The fingertips of an underwater mechanical hand are hard nylon and need a gripping face. Each presses on tools and small parts with up to 20 N, in seawater and with oily tools. The flat front of the fingertip is free from 9 to 21 mm beyond the end joint; it is at least 22 mm wide there, with edges rounded to about 4 mm, and can be recessed by 1 mm. A hand has two fingertips, which makes 60 faces a year.

Nitrile rubber grips and stands both oil and seawater. A flat pad is enough, because the fingertip is flat there, so it is cut by laser from 1.5 mm sheet and no mould is needed.

The pad is 14 mm across the finger and 10 mm along it. That keeps it inside the rounded edges and within the free length. Its corners have a radius of 2.5 mm, so that no sharp corner starts to peel.

In a 1 mm recess the pad stands 0.5 mm proud. The rubber touches first, while the recess's edge takes the sideways pull that would otherwise shear the bond. At 20 N the mean pressure is 20 / 135 mm² = 0.15 MPa.

The part in CadQuery (millimetres):

```python
"""Finger pad. x runs across the finger and y along it, toward the tip.

The origin is the middle of the glued face, 14.5 mm beyond the end joint; the gripping face is at z = 1.5.
"""

import cadquery as cq

FINGER_PAD = (14, 10, 1.5)


def pad(length, width, thickness):
    return (
        cq.Workplane("XY")
        .box(length, width, thickness, centered=(True, True, False))
        .edges("|Z")
        .fillet(min(4, width / 4))
    )


result = pad(*FINGER_PAD)
```
